This is the lower body of an outdoor survey rover, 50 a year; it carries four wheel drives, each loaded by up to 500 N at x ±245, under a deck at z 78 whose end lips stand 561 mm apart. From the centre of its underside (mm; x across, y along), the drives' mounts bear on the side walls' inner faces at x ±185.5, and at y ±228.5, z 33 a 25 mm spigot and four M5 screws on 40 x 34 pass each wall. The floor takes M5 studs at (±155, ±212.5 and ±244.5), (±114.5, -57 and -93) and (-68, 100), M3 studs at (±31, 75 and 115), and 4.2 mm standoffs at (77 and 143, 120 and 166) and (67 and 113, 33 and 99); at z 39 the left wall (at -x) takes a 16 mm socket at y 0 and 15 mm fuse holders at y 38 and 72, the rear wall (at +y) a 10 mm aerial at x -20. The deck bolts to four angle brackets, 30 mm wide, welded inside the side walls at y ±130 and flush with their tops.

Fifty a year won't repay a press tool, so the tub is one laser-cut blank of 3 mm 5052, which folds and welds well. All four walls fold up from the floor at a 4 mm inside radius; the end walls lap the side walls and the corners are TIG welded.

The mounts' faces set the outside width at 377 mm. The length is 559 mm, 1 mm short of each deck lip. Side walls are 78 mm high and carry the deck; end walls stop at 76 mm to clear the deck's bends.

Folded and welded sheet can't hold a drive in line. The spigot holes are therefore 26 mm and the screw holes 6 mm, 0.5 mm clear all round, and the drives align themselves. Panel holes have 0.3 mm of play. The bend reliefs at the floor's corners stay open as drains.

The model, in FreeCAD:

```python
"""Tub. Four walls folded up from the floor; the end walls lap the side walls, and the corners are TIG welded.

The tub's underside is at z = 0; AXLE_Z, DECK, TUB_TOP, TUB_Z and PANEL_Z are heights above the ground.
"""

import FreeCAD as App
import Part
from FreeCAD import Vector

TYRE_R = 127
AXLE_Z = TYRE_R
WHEELBASE = 457
SHEET = 3
BEND_R = 4
BEND_OUT = BEND_R + SHEET
DECK = 175
TUB_W, TUB_L, TUB_H = 377, 559, 78
TUB_TOP = DECK - SHEET
TUB_Z = TUB_TOP - TUB_H
END_WALL_H = TUB_H - 2  # clears the deck's bend
CORNER_GAP = 0.2
WALL_OUT = TUB_W / 2
AXLE_HOLE, FLOAT_HOLE = 26, 6  # 0.5 all round the spigot and the M5 screws: the tub carries the drives and does not align them
PANEL_Z, AERIAL_X = 133, -20
CHARGE_Y, FUSE_Y, CHARGE_FUSE_Y = 0, 38, 72  # in the left wall, the socket midway between the tyres
CHARGE_D = 16
FUSE_D = 15
AERIAL_D = 10
PANEL_PLAY = 0.3
MOTOR_X = 130
MOUNT_STUD_AT, MOUNT_STUD_PITCH = 25, 32
HOUSING_SCREW_PITCH = (40, 34)
BATTERY_H = 94
BATTERY_Y = -75
STRAP_PLAY = 5.5  # between the batteries and the strap that holds them down, on each side
STRAP_LEG = BATTERY_H + STRAP_PLAY
STRAP_STUD_X, STRAP_STUD_PITCH = STRAP_LEG + 15, 36
DRIVER_Y = 95
DRIVER_HOLES = (62, 40)
RECTIFIER_AT = (-68, 100)
BOARD_AT = (110, 143)
BOARD_HOLES = (66, 46)
STANDOFF_D = 4.2
CURRENT_BOARD_AT = (90, 66)
SIDES = (1, -1)
X, Y, Z = Vector(1, 0, 0), Vector(0, 1, 0), Vector(0, 0, 1)


def rounded_block(width, length, bottom, top, radius):
    """A block centred on the Z axis, with its two lower edges along Y rounded."""
    block = Part.makeBox(width, length, top - bottom, Vector(-width / 2, -length / 2, bottom))
    edges = [e for e in block.Edges if abs(e.CenterOfMass.z - bottom) < 1e-6 and abs(e.CenterOfMass.y) < 1e-6]
    return block.makeFillet(radius, edges)


def channel(width, height, length):
    """A U of 3 mm sheet, to its outside sizes, standing on its web."""
    outside = rounded_block(width, length, 0, height, BEND_OUT)
    inside = rounded_block(width - 2 * SHEET, length, SHEET, height, BEND_R)
    return outside.cut(inside)


def axle_openings(y, z):
    """What a side wall has round one axle: the spigot's hole and four screw holes."""
    openings = [Part.makeCylinder(AXLE_HOLE / 2, TUB_W, Vector(-WALL_OUT, y, z), X)]
    for sy, sz in grid((y, z), HOUSING_SCREW_PITCH):
        openings.append(Part.makeCylinder(FLOAT_HOLE / 2, TUB_W, Vector(-WALL_OUT, sy, sz), X))
    return openings


def floor_openings():
    """Holes for flush studs and standoffs."""
    holes = [(at, 5) for at in STRAP_STUDS + MOUNT_STUDS + [RECTIFIER_AT]]
    holes += [(at, 3) for at in DRIVER_STUDS]
    holes += [(at, STANDOFF_D) for at in STANDOFFS]
    return [Part.makeCylinder(d / 2, SHEET, Vector(x, y, 0)) for (x, y), d in holes]


def grid(centre, pitch):
    return [(centre[0] + sx * pitch[0] / 2, centre[1] + sy * pitch[1] / 2) for sx in SIDES for sy in SIDES]


STRAP_STUDS = grid((0, BATTERY_Y), (2 * STRAP_STUD_X, STRAP_STUD_PITCH))
DRIVER_STUDS = grid((0, DRIVER_Y), DRIVER_HOLES)
MOUNT_STUDS = [(side * (MOTOR_X + MOUNT_STUD_AT), (end * WHEELBASE + k * MOUNT_STUD_PITCH) / 2) for end in (-1, 1) for side in SIDES for k in SIDES]
STANDOFFS = grid(BOARD_AT, BOARD_HOLES) + grid(CURRENT_BOARD_AT, BOARD_HOLES[::-1])
PANEL_HOLES = [(CHARGE_Y, CHARGE_D + PANEL_PLAY), (FUSE_Y, FUSE_D + PANEL_PLAY), (CHARGE_FUSE_Y, FUSE_D + PANEL_PLAY)]

# The bend reliefs at the floor's corners stay open as drains
tub = channel(TUB_W, TUB_H, TUB_L - 2 * BEND_OUT)
ends = channel(TUB_L, END_WALL_H, TUB_W - 2 * BEND_OUT).rotated(Vector(0, 0, 0), Z, 90)
side_l = TUB_L - 2 * (SHEET + CORNER_GAP)
walls = []
for side in SIDES:
    x = side * (TUB_W - SHEET) / 2
    y = side * (TUB_L - SHEET) / 2
    walls.append(Part.makeBox(SHEET, side_l, TUB_H - BEND_OUT, Vector(x - SHEET / 2, -side_l / 2, BEND_OUT)))
    walls.append(Part.makeBox(TUB_W, SHEET, END_WALL_H - BEND_OUT, Vector(-WALL_OUT, y - SHEET / 2, BEND_OUT)))
tub = tub.multiFuse([ends] + walls).removeSplitter()

openings = []
for end in SIDES:
    openings += axle_openings(end * WHEELBASE / 2, AXLE_Z - TUB_Z)
for y, d in PANEL_HOLES:
    openings.append(Part.makeCylinder(d / 2, WALL_OUT, Vector(-WALL_OUT, y, PANEL_Z - TUB_Z), X))
# the telemetry aerial's stem in the rear wall
openings.append(Part.makeCylinder((AERIAL_D + PANEL_PLAY) / 2, TUB_L / 2, Vector(AERIAL_X, 0, PANEL_Z - TUB_Z), Y))
openings += floor_openings()

result = tub.cut(openings).removeSplitter()
Part.show(result)
```
